This is the visible leaf of a powered cabin door on a hotel robot, curving from the middle of the front round to the left side.

Datum: floor, midway between the drive wheels; x right, y rearward, mm.
- Outer face: flush with the body, a superellipse of half width 229.5 and front reach 271, falling to 268 at the top edge, exponent about 3.7.
- Extent: z = 230 to 560. It meets the right leaf at x = 0 and the side panel at y = -112, each with a 2.4 gap.
- Fixed band above it: lower edge at z = 562 by the side panel, rising 0.55 degrees toward the front.
- Metal carrier behind it: face at y = -224, M4 screws at x = -62 and -122, z = 302 and 486.
- A foam seal 9 wide is stuck behind the meeting edge.
- Cabin floor at z = 240.
- A 3 W UV-C lamp in the cabin shines on the inner face while both leaves are locked.
- A thief may pull the meeting edge with 100 N while the carrier is locked.
- Wiped with cleaners; 2,000 a year.

A double-curved visible shell at 2,000 a year calls for injection moulding. I use PC-ABS with a 3 mm wall, for its toughness and surface. It yellows and turns brittle under UV-C, and some cleaners crack it, so the grade is to be tested with both. At its rear edge the wall still leans about 4 degrees or more to the front-to-back pull, so it leaves the mould without a slide. The top and bottom edges, though, run about 155 mm along the pull, and without draft would scrape. So from z = 560 and 230 at the rear, the top edge rises and the bottom one falls by 0.55 degrees toward the front, 1.5 mm each. The gap to the band stays even, and the bottom edge still clears the ceiling of the lidar slot, at z = 227.5, by 1 mm. The right leaf needs the same draft, or the edges would step by 1.5 mm at the middle; I ask its designer for it.

Four ribbed bosses, 11 mm across, reach back to the carrier. Their 5.6 mm holes take M4 heat-set inserts, because the leaf will be changed after knocks. Where they meet the 3 mm wall, the bosses are 3.3 to 3.5 mm thick round their holes, far over the usual 60% of the wall, and on a plain wall they would leave sink marks on the visible face. So each has a groove in the wall round its root, 1 mm deep and 3 mm wide, and its hole runs on about 0.8 mm into the wall. Between the ribs, the largest ball that fits into a root shrinks from about 4.0 to 3.5 mm. That is still more than the wall; the first mouldings must show whether it is enough. The ribs run on across the grooves, where the wall is only 2 mm thick; whether it holds there under the 100 N is to be tested too.

The weak place is the meeting edge, 61 mm from the nearest boss. An upright rib 18 mm high stands 14 mm from the middle, just clear of the seal. It spreads a pull at one corner over the leaf's height, and two gussets carry it to the nearer bosses. The rib starts 7 mm above the cabin floor, to pass over it. The edge will still give under 100 N; how far is to be tested.

The top edge has a 1.3 mm bevel.

The part in FreeCAD (millimetres):

```python
"""Lower left door."""

import math

import FreeCAD as App
import Part
from FreeCAD import Vector

WALL = 3
DOOR_GAP, DOOR_BEVEL = 2.4, 1.3
DRAFT = 0.55
TAPER = math.tan(math.radians(DRAFT))
TOWER = [
    (15, 220, 262, 262, 4.3, 5.6),
    (80, 225.5, 267.5, 267.5, 4.2, 5.7),
    (190, 229, 271, 271, 4, 5.7),
    (330, 229.5, 271.5, 271.5, 3.7, 5.7),
    (570, 229.5, 268, 271, 3.55, 5.6),
    (750, 228.5, 261, 269.5, 3.5, 5.5),
    (858, 225.5, 251, 268, 3.55, 5.4),
    (936, 211, 240, 238, 3.7, 4.8),
    (1000, 198, 226, 205, 3.9, 4.2),
    (1045, 189, 216, 189, 3.9, 3.9),
    (1100, 170, 200, 162, 3.9, 3.6),
]
FAR = 300  # beyond the skin on every side
FRONT_SEAM_Y = -112
LOWER_DOOR_Z = (230, 560)  # at the rear edge; draft spreads the top and bottom edges toward the front
LEAF_RIB, LEAF_RIB_X, LEAF_RIB_GAP, LEAF_RIB_RUN_OUT = (1.7, 18), 14, 7, 0.5  # root and height; the upright one's place, its gaps to cabin floor and to the top edge at its lowest, and the slope of its ends
INSERT_BOSS = (11, 5.6, 8)
SINK_GROOVE = (3, 1)  # width and depth, round the roots of the insert bosses
BOSS_FLOOR, RIB_T = 0.7, 1.1
FLOORS = (240, 588)
ARM_PIN_AT = (128, -208)
CRANK_PIN_AT = (56, -208)
PIN_COLLAR = (10, 11)
SWING_T = 10
BUSH_FLANGE = 1
ARM_RISE = (8, 253.5)
TAB_RISE = [rise + SWING_T + BUSH_FLANGE + PIN_COLLAR[1] for rise in ARM_RISE]
CARRIER_X = (ARM_PIN_AT[0] + CRANK_PIN_AT[0]) / 2
CARRIER_Y = -224
CARRIER_T = 3
CARRIER_HOLES = (60, 184)
CARRIER_RISE = (sum(TAB_RISE) + CARRIER_T) / 2
SIDES = (-1, 1)
BACK = Vector(0, 1, 0)


def corners(pitch, x=0, y=0):
    return [(x + i * pitch[0] / 2, y + j * pitch[1] / 2) for i in SIDES for j in SIDES]


def rectangle(centre, u, v):
    """A rectangular wire, from its centre and its two half sides."""
    return Part.makePolygon([centre - u - v, centre + u - v, centre + u + v, centre - u + v, centre - u - v])


def between(rows, z):
    """The row at height z, on curves through the given rows that never overshoot them."""
    k = min(max(sum(row[0] <= z for row in rows) - 1, 0), len(rows) - 2)
    step = rows[k + 1][0] - rows[k][0]
    t, sizes = (z - rows[k][0]) / step, []
    for i in range(1, len(rows[0])):
        rates = [(b[i] - a[i]) / (b[0] - a[0]) for a, b in zip(rows, rows[1:])]
        slopes = [rates[0], *(2 * p * q / (p + q) if p * q > 0 else 0 for p, q in zip(rates, rates[1:])), rates[-1]]
        sizes.append(rows[k][i] + ease(t) * (rows[k + 1][i] - rows[k][i]) + step * t * (1 - t) * ((1 - t) * slopes[k] - t * slopes[k + 1]))
    return sizes


def ease(t):
    t = min(max(t, 0), 1)
    return t * t * (3 - 2 * t)


def half_oval(a, b, fullness, count):
    """Evenly spaced points of half a superellipse, from (a, 0) over (0, b) to (-a, 0)."""
    fine = []
    for k in range(601):
        c, s = math.cos(k * math.pi / 600), math.sin(k * math.pi / 600)
        r = (abs(c) ** fullness + abs(s) ** fullness) ** (-1 / fullness)
        fine.append((a * r * c, b * r * s))
    run = [0]
    for p, q in zip(fine, fine[1:]):
        run.append(run[-1] + math.dist(p, q))
    points, i = [(a, 0)], 0
    for k in range(1, count):
        goal = run[-1] * k / count
        while run[i + 1] <= goal:
            i += 1
        t = (goal - run[i]) / (run[i + 1] - run[i])
        points.append(tuple(p + t * (q - p) for p, q in zip(fine[i], fine[i + 1])))
    return [*points, (-a, 0)]


def plan(z, end, count=26):
    """The tower's outline at height z: its front half (end = -1) or its rear half."""
    half, front, back, full_front, full_back = between(TOWER, z)
    return [Vector(x, y, z) for x, y in half_oval(half, -front if end < 0 else back, full_front if end < 0 else full_back, count)]


def plan_wire(z, depth):
    """The closed outline at height z, the given depth under the skin."""
    edges = []
    for end in SIDES:
        ring, above, points = plan(z, end), plan(z + 1, end), []
        for k, point in enumerate(ring):
            along = ring[k + 1] - ring[k - 1] if 0 < k < len(ring) - 1 else Vector(0, end if k == 0 else -end, 0)
            out = Vector(along.y, -along.x, 0).normalize() * end
            points.append(point - out * (depth * math.hypot(1, (above[k] - point).dot(out))))
        step = (points[1] - points[0]).Length
        curve = Part.BSplineCurve()
        curve.interpolate(
            Points=points,
            Parameters=[float(k) for k in range(len(points))],
            InitialTangent=Vector(0, end * step, 0),
            FinalTangent=Vector(0, -end * step, 0),
        )
        edges.append(curve.toShape())
    return Part.Wire(edges)


def skin(depth=0):
    """The tower as one smooth solid, the given depth under its skin."""
    low, high, count = TOWER[0][0], TOWER[-1][0], 24
    return Part.makeLoft([plan_wire(low + (high - low) * k / count, depth) for k in range(count + 1)], True, False, False, 8)


def bosses(places, inside, size, ribs):
    """Drafted bosses, cored down to the wall: the tip at each place, the root in the wall in front of it."""
    d, hole, seat = size
    way = -BACK
    parts = []
    for place in places:
        reach = Part.makeLine(place, place + way * FAR).common(inside).Length
        length, depth = reach + d / 2, reach - BOSS_FLOOR
        boss = Part.makeCone(d / 2, d / 2 + length * TAPER, length, place, way)
        sections = []
        for back, width in ((1, d - 2), (length + 3, d + ribs * length)):
            sections.append(rectangle(place + way * back, Vector(RIB_T / 2 + back * TAPER, 0, 0), Vector(0, 0, width / 2)))
        boss = boss.fuse(Part.makeLoft(sections, True, True))
        boss = boss.cut(Part.makeCylinder(hole / 2, seat, place, way))
        boss = boss.cut(Part.makeCone(hole / 2, hole / 2 - (depth - seat) * TAPER, depth - seat, place + way * seat, way))
        parts.append(boss.common(inside))
    return parts


def lower_door_side():
    """Side view of a lower leaf; its top and bottom edges spread toward the front as draft."""
    rear, (low, high) = FRONT_SEAM_Y - DOOR_GAP, LOWER_DOOR_Z
    spread = (FAR + rear) * TAPER
    points = [(-FAR, low - spread), (rear, low), (rear, high), (-FAR, high + spread), (-FAR, low - spread)]
    return Part.Face(Part.makePolygon([Vector(DOOR_GAP / 2, y, z) for y, z in points]))


def leaf_screws(floor):
    return corners(CARRIER_HOLES, CARRIER_X, floor + CARRIER_RISE)


def leaf_ribs():
    """An upright rib behind a leaf's meeting edge, and two gussets that tie it to the nearer bosses."""
    (root, high), floor, top = LEAF_RIB, FLOORS[0], LOWER_DOOR_Z[1]
    foot, head = (Vector(LEAF_RIB_X, WALL - skin_y(LEAF_RIB_X, z, -1), z) for z in (floor + LEAF_RIB_GAP, top - LEAF_RIB_GAP))
    along = head - foot
    length = along.Length
    along.normalize()
    sections = []
    for depth in (-high / 2, high + WALL):
        centre = (foot + head) * 0.5 + BACK * depth
        sections.append(rectangle(centre, along * (length / 2 - depth * LEAF_RIB_RUN_OUT), Vector(root / 2 - depth * TAPER, 0, 0)))
    ribs = Part.makeLoft(sections, True, True).cut(skin(WALL + high))
    for x, z in leaf_screws(floor)[:2]:
        face, boss = -skin_y(LEAF_RIB_X, z, -1), x - sum(INSERT_BOSS[:2]) / 4
        outline = [
            (LEAF_RIB_X, face),
            (boss, face),
            (boss, CARRIER_Y - 1),
            (x - INSERT_BOSS[0] / 2 - 1, CARRIER_Y - 1),
            (LEAF_RIB_X, face + high),
            (LEAF_RIB_X, face),
        ]
        sections = [Part.makePolygon([Vector(px, py, z + side * (RIB_T / 2 + (CARRIER_Y - py) * TAPER)) for px, py in outline]) for side in SIDES]
        ribs = ribs.fuse(Part.makeLoft(sections, True, True))
    return ribs.common(skin(WALL / 2))


def sink_grooves(seats):
    """What is taken off the wall under and round the insert bosses, against sink marks; the bosses and ribs then fill it but for a groove."""
    (width, depth), length = SINK_GROOVE, FAR + CARRIER_Y
    r = INSERT_BOSS[0] / 2 + width
    inside = skin(WALL - depth)
    return [Part.makeCone(r, r + length * TAPER, length, seat - BACK * length, BACK).common(inside) for seat in seats]


def door_leaf():
    leaf = lower_door_side().extrude(Vector(FAR - DOOR_GAP / 2, 0, 0)).common(skin())
    rim = max(leaf.Faces, key=lambda f: f.CenterOfMass.z)
    leaf = leaf.makeChamfer(DOOR_BEVEL, [max(rim.Edges, key=lambda e: e.Length)])  # the edge along the band
    leaf = leaf.cut(skin(WALL))
    seats = [Vector(x, CARRIER_Y, z) for x, z in leaf_screws(FLOORS[0])]
    for groove in sink_grooves(seats):
        leaf = leaf.cut(groove)
    for boss in bosses(seats, skin(WALL / 2), INSERT_BOSS, ribs=1.3):
        leaf = leaf.fuse(boss)
    return leaf.fuse(leaf_ribs()).removeSplitter()


def skin_y(x, z, end):
    """How far the skin lies from the axle, in front (end = -1) or behind."""
    half, front, back, full_front, full_back = between(TOWER, z)
    reach, fullness = (front, full_front) if end < 0 else (back, full_back)
    return reach * (1 - abs(x / half) ** fullness) ** (1 / fullness)


piece = door_leaf()

result = piece.mirror(Vector(0, 0, 0), Vector(1, 0, 0))
Part.show(result)
```
